Each screen clamp of a printing press has two screws that press a loose pad down onto the screen's frame. Depths are from the outer face of the clamp's upper lip.

- The upper lip has an M8 x 1.25 thread, 5.5 mm deep. The frame lies on the lower lip, 50 mm down, and is 20 to 40 mm thick.
- The pad is 3.5 mm thick overall, with a 5.3 mm hole through a 2 mm web. Below the web is a recess 1.5 mm deep and 10 mm across at its floor. The pad must stay on, turn freely and leave nothing standing out below.
- A nylon grip, 17 mm high with an 18 mm hub, is fixed on the upper end and passes on 1.4 N m.
- Thrust is 900 N.
- 16,000 a year; indoors, with ink about.

The thinnest frame sets the length. On 20 mm the pad's top lies 26.5 mm below the lip. With 40 mm from grip to shoulder, the grip still stands 13.5 mm clear.

The upper end is a hexagon, 12 mm across flats and 6.5 mm high, so that the nylon cannot slip. The M8 thread runs 5.5 mm up into the hub.

At the tip the shoulder bears on the pad round a 5 mm spigot: 900 N on 28 mm² is 32 MPa. The spigot is 2.2 mm long against the 2 mm web, so the pad stays loose when its end is spun over. The riveted head, 7.5 mm across and 1.2 mm high, stays 0.1 mm inside the pad's face under load.

Hexagon, shank and spigot are cold-headed from ductile C10C wire without cutting, and the thread is rolled. Zinc plating follows, before riveting.

The part in build123d (millimetres):

```python
"""Clamp screw."""

from build123d import *

M8 = 8
KNOB_WALL = 2.5
STUD_L, STUD_WIRE = 40, 7.2
STUD_HEX, STUD_HEX_Z, STUD_HEX_H = 12, 8, 6.5
HUB_RECESS = STUD_HEX_Z - KNOB_WALL  # the thread runs up to its floor
SPIGOT_D, SPIGOT_L, RIVET_D, RIVET_H = 5, 2.2, 7.5, 1.2
SPIGOT_BLANK = SPIGOT_L + RIVET_H * (RIVET_D / SPIGOT_D) ** 2
UP, DOWN = (Align.CENTER, Align.CENTER, Align.MIN), (Align.CENTER, Align.CENTER, Align.MAX)


def clamp_screw_blank():
    """As headed and rolled, before its spigot is riveted. The knob's hub stands on z = 0."""
    with BuildPart() as screw:
        with BuildSketch(Plane.XY.offset(STUD_HEX_Z)):
            RegularPolygon(STUD_HEX / 2, 6, major_radius=False)
        extrude(amount=STUD_HEX_H)
        Cylinder(STUD_WIRE / 2, STUD_HEX_Z, align=UP)
        with Locations((0, 0, HUB_RECESS)):
            Cylinder(M8 / 2, HUB_RECESS + STUD_L, align=DOWN)
        Cylinder(SPIGOT_D / 2, STUD_L + SPIGOT_BLANK, align=DOWN)
    return screw.part


with BuildPart() as screw:
    add(clamp_screw_blank())
    split(bisect_by=Plane.XY.offset(-STUD_L - SPIGOT_L))
    with Locations((0, 0, -STUD_L - SPIGOT_L)):
        Cylinder(RIVET_D / 2, RIVET_H, align=DOWN)  # spun over so that the pad still turns

result = screw.part
```
